The nose of a small combat robot rests on this skid, which spins with the weapon at about 7,400 rpm while it slides over an arena floor with 2 mm seams. Measured up from the floor, the weapon bar's underside is at 3 mm and has a round pocket, 36.6 mm across, with its flat end at 7 mm and the bar's 18 mm bore going on up from the middle of it; four 6-32 button-head screws, 12.7 mm long with heads 6.65 x 1.85 mm, pass through on a 25.4 mm circle and must reach threads between 13 and 18 mm. It carries about 2 N in driving and 200 N in a landing. It wears, and 150 a year are needed besides spares.

A spinning foot should touch the floor near its axis, where rubbing speed is lowest. The underside is therefore a shallow dome that rises 3 mm to the rim, which also lets it ride up over a 2 mm seam.

It is solid PLA, printed on its flat face in fine layers to keep the dome smooth. As a small wearing part it is simply replaced.

The disc is 36 mm across and 7 mm high, so 4 mm of it sits in the pocket with 0.3 mm clearance all round. The flat top carries the landing load into the bar all round the 18 mm bore. The load comes in on the axis, so the disc bridges that bore: at 7 mm thick it sees about 6 MPa of bending under 200 N, where solid PLA bears some 50 MPa.

Four 7.4 mm recesses leave a 2 mm web under the screw heads. The heads then end 3.15 mm above the floor, clear of wear, and the screws reach 17.7 mm, which gives 4.7 mm of thread.

CAD program (CadQuery, mm):

```python
"""Bump."""

import math

import cadquery as cq

LEAD_IN = 0.5
UNC6_HOLE = 3.9
BAR_Z = 3
BAR_SCREWS = 4
BAR_PCD = 25.4
BUMP_D = 36
BUMP_H = 7
BUMP_WEB = 2
BUMP_RECESS = 7.4

r = BUMP_D / 2
dome_r = (r**2 + BAR_Z**2) / (2 * BAR_Z)

bump = (
    cq.Workplane("XZ")
    .threePointArc((r / 2, dome_r - math.sqrt(dome_r**2 - (r / 2) ** 2)), (r, BAR_Z))
    .lineTo(r, BUMP_H - LEAD_IN)
    .lineTo(r - LEAD_IN, BUMP_H)
    .lineTo(0, BUMP_H)
    .close()
    .revolve(360, (0, 0, 0), (0, 1, 0))
)

# screw holes, recessed from the domed underside
bump = (
    bump.copyWorkplane(cq.Workplane("YX"))
    .polarArray(BAR_PCD / 2, 0, 360, BAR_SCREWS)
    .cboreHole(UNC6_HOLE, BUMP_RECESS, BUMP_H - BUMP_WEB, BUMP_H)
)

result = bump
```
